This part joins two crossed hip axes of a humanoid robot: roll turns it, and the yaw drive stands on it. Datum: where the axes cross, x forward along roll, z up along yaw.

Behind it, the roll spool ends at x −58 with a 40 mm journal, eight M5 threads on a 28 mm circle and a 10 mm cable way. The fixed pelvis face is at x −62. The yaw drive sits at z 26 on four M4 threads, on a 72 mm circle at 45° to x. Its 50 mm output sleeve runs down to z −31.5 and needs a 50 × 65 × 7 support bearing near its lower end. A 4 mm cable comes through the spool and must leave sideways, behind the sleeve.

Peak roll torque is 157 N m, and one leg may carry 75 kg. We build 200 a year, for indoor use.

Two bolted faces at right angles, a bearing seat and a large hollow call for one stiff block, so I mill it from 7075-T6 and anodise it.

The block runs from x −60 to 42 and z −29 to 26, 2 mm clear of the pelvis. A 61 mm vertical bore clears the sleeve, and a 65 mm seat, 7 mm deep, opens at the bottom for the bearing. That leaves 8.5 mm of wall beside the bore and 6.5 mm beside the seat.

The back wall is 14 mm thick. A recess 2 mm deep centres it on the 40 mm journal, and the eight screws each take 157 / (8 × 0.014) = 1.4 kN of shear from the torque. A 38 mm bore from the front lets their heads and a driver reach that wall before the sleeve goes in.

Side windows lighten the block, and the rear pair lets the cable out between back wall and sleeve. Four long holes take the yaw drive's screws from below.

CAD program (build123d, mm):

```python
"""Hip yoke."""

import math
from types import SimpleNamespace as Sizes
from build123d import *

X, Y, Z = Vector(1, 0, 0), Vector(0, 1, 0), Vector(0, 0, 1)
CUT = Mode.SUBTRACT
FAR = 500
PLAY = 0.03  # added to the recess, so that it slips over the journal
LEAD_IN = 0.5
CLEAR = {2: 2.4, 2.5: 2.9, 3: 3.4, 4: 4.5, 5: 5.5, 6: 6.6}
BOARD = 1.6
ROLLER_Z = 8
CLAMP_T = 3
BALL_B = 5
BRAKE_T = 9
CAP_T = 9
EFFICIENCY = 0.7


def module_sizes(**given):
    """Stacks a module's parts along its axis."""
    m = Sizes(**given)
    m.rated = round(m.motor.torque * m.ratio * EFFICIENCY, 1)
    m.cup_wall = round(0.012 * m.teeth_d, 2)
    m.boss_t = 7 * m.cup_wall
    m.cap_start = 180 / m.spline[1]
    m.roller_end = ROLLER_Z + m.roller[2]
    m.cup_z = m.roller_end + CLAMP_T
    m.spline_z = m.cup_z + m.cup
    m.motor_z = m.spline_z + m.spline_t
    m.front_z = m.motor_z + 3
    m.stack_z = m.front_z + BALL_B + 0.5 + m.motor.winding
    m.shield_z = m.stack_z + m.motor.stack + m.motor.winding + 2
    m.rear_z = m.stack_z + m.motor.stack + 3
    m.brake_z = m.rear_z + BALL_B + 1
    m.board_z = m.brake_z + BRAKE_T + 2
    m.cap_z = m.board_z - 3
    m.cable_z = m.board_z + BOARD + 4.6
    m.length = m.board_z + BOARD + CAP_T
    return m


WIDE_CORE = Sizes(shaft=15, bore=11, tube=10, bearing="6802", ring=17.9, bearing_d=24, brake=36, holds=0.6, recess=23, magnet=17, sensor=9, board=48, leads=22, key=(14.5, -14.5), hole=13, step=50, brake_g=(52, 8))
SIZE_20 = module_sizes(size=20, d=80, can=66, core=WIDE_CORE, roller=(30, 55, 10), thread=60, output_d=50, output=(41, 4, 5), mount=(72, 4, 4),
                       spline_d=70, spline_t=7.5, flange_t=4.5, spline=(62, 12, 3), teeth_d=50.8, cup=21.3, boss=32, pilot=16, cup_screws=(24, 10, 4), cap_screws=(59, 3, 2.5),
                       motor=Sizes(d=52, stack=17, winding=3, gap=37, bore=28, slots=18, torque=0.64, grams=(138, 61)), ratio=120, peak=113, speed=190, gear_g=(130, 56, 75), roller_g=(71, 49))
SPOOL_SCREWS = (28, 8, 5)
ROLL_BEARING, YAW_BEARING = (40, 52, 7), (50, 65, 7)
YOKE_BACK, YOKE_WALL, YOKE_R, YOKE_LOW, YOKE_TOP, YOKE_PILOT = 60, 14, 42, -29, 26, 2
CABLE_BORE = WIDE_CORE.tube + 0.1  # the cable's hole through the back wall, as wide as the spool's


def polar(r, degrees):
    return r * math.cos(math.radians(degrees)), r * math.sin(math.radians(degrees))


def bolt_circle(pattern, start=None):
    """The places of (pitch circle, count, thread); the first lies half a step off the axis."""
    return [polar(pattern[0] / 2, (180 / pattern[1] if start is None else start) + 360 * k / pattern[1]) for k in range(pattern[1])]


def on(axis, level, places):
    """Places of a view along an axis, as points at that level: (y, z) along X, (x, z) along Y, (x, y) along Z."""
    return [Vector(level, u, v) if axis == X else Vector(u, level, v) if axis == Y else Vector(u, v, level) for u, v in places]


def outline(*corners):
    """A face through corners (u, v) or (u, v, radius)."""
    points, runs = [Vector(c[0], c[1]) for c in corners], []
    for k, (c, p) in enumerate(zip(corners, points)):
        a, b = (points[k - 1] - p).normalized(), (points[(k + 1) % len(points)] - p).normalized()
        r, half = c[2] if len(c) > 2 else 0, math.radians(a.get_angle(b)) / 2
        runs.append([p + a * (r / math.tan(half)), p + (a + b).normalized() * (r / math.sin(half) - r), p + b * (r / math.tan(half))] if r else [p])
    return joined(runs)


def joined(runs):
    edges = []
    for run, following in zip(runs, runs[1:] + runs[:1]):
        if len(run) == 3:
            edges.append(Edge.make_three_point_arc(*run))
        if (following[0] - run[-1]).length > 1e-6:
            edges.append(Edge.make_line(run[-1], following[0]))
    return Face(Wire(edges))


def oblong(u0, u1, v0, v1, r=0):
    return outline((u0, v0, r), (u1, v0, r), (u1, v1, r), (u0, v1, r))


def pad(faces, axis, a, b, mode=Mode.ADD):
    """Extrudes faces of the view along an axis, from level a to level b."""
    plane = Plane.YZ.offset(a) if axis == X else Plane.XZ.offset(-a) if axis == Y else Plane.XY.offset(a)
    return extrude([plane * f for f in (faces if isinstance(faces, list) else [faces])], amount=abs(b - a), dir=axis * (b - a), mode=mode)


def half_section(corners):
    """A face from corners (diameter, z) or (diameter, z, chamfer)."""
    points, broken = [Vector(c[0] / 2, 0, c[1]) for c in corners], []
    for k, (c, p) in enumerate(zip(corners, points)):
        broken += [p + (q - p).normalized() * c[2] for q in (points[k - 1], points[(k + 1) % len(points)])] if len(c) > 2 else [p]
    return Face(Wire.make_polygon(broken))


def sink(points, way, *corners):
    """Cuts a round hollow of that half section at each point."""
    tool = Solid.revolve(half_section(corners), 360, Axis.Z)
    add([Plane(p, z_dir=way).location * tool for p in points], mode=CUT)


def drill(points, way, d, depth):
    sink(points, way, (0, 0), (d, 0), (d, depth), (0, depth))


def seat(points, way, d, depth):
    """An H7 seat with its lead-in."""
    sink(points, way, (0, 0), (d + 2 * LEAD_IN, 0), (d, LEAD_IN), (d, depth), (0, depth))


with BuildPart() as yoke:
    pad(outline((-YOKE_BACK, -26, 3), (-34, -39, 20), (YOKE_R, -39, 28), (YOKE_R, 39, 28), (-34, 39, 20), (-YOKE_BACK, 26, 3)), Z, YOKE_LOW, YOKE_TOP)
    drill([Z * YOKE_TOP], -Z, YAW_BEARING[1] - 4, FAR)
    seat([Z * YOKE_LOW], Z, *YAW_BEARING[1:])
    pad([oblong(-20, 20, -16, 18, 5.5), oblong(YOKE_WALL - YOKE_BACK, -30.5, -16, 18, 5.5)], Y, -FAR, FAR, CUT)
    pad(oblong(-20, 20, -20, 20, 5.5), X, 0, FAR, CUT)
    drill([X * YOKE_R], -X, 38, YOKE_R + YOKE_BACK - YOKE_WALL)
    seat([X * -YOKE_BACK], X, ROLL_BEARING[0] + PLAY, YOKE_PILOT)
    drill([X * -YOKE_BACK], X, CABLE_BORE, YOKE_WALL)
    drill(on(X, -YOKE_BACK, bolt_circle(SPOOL_SCREWS)), X, CLEAR[5], YOKE_WALL)
    drill(on(Z, YOKE_TOP, bolt_circle(SIZE_20.mount)), -Z, CLEAR[4], FAR)

result = yoke.part
```
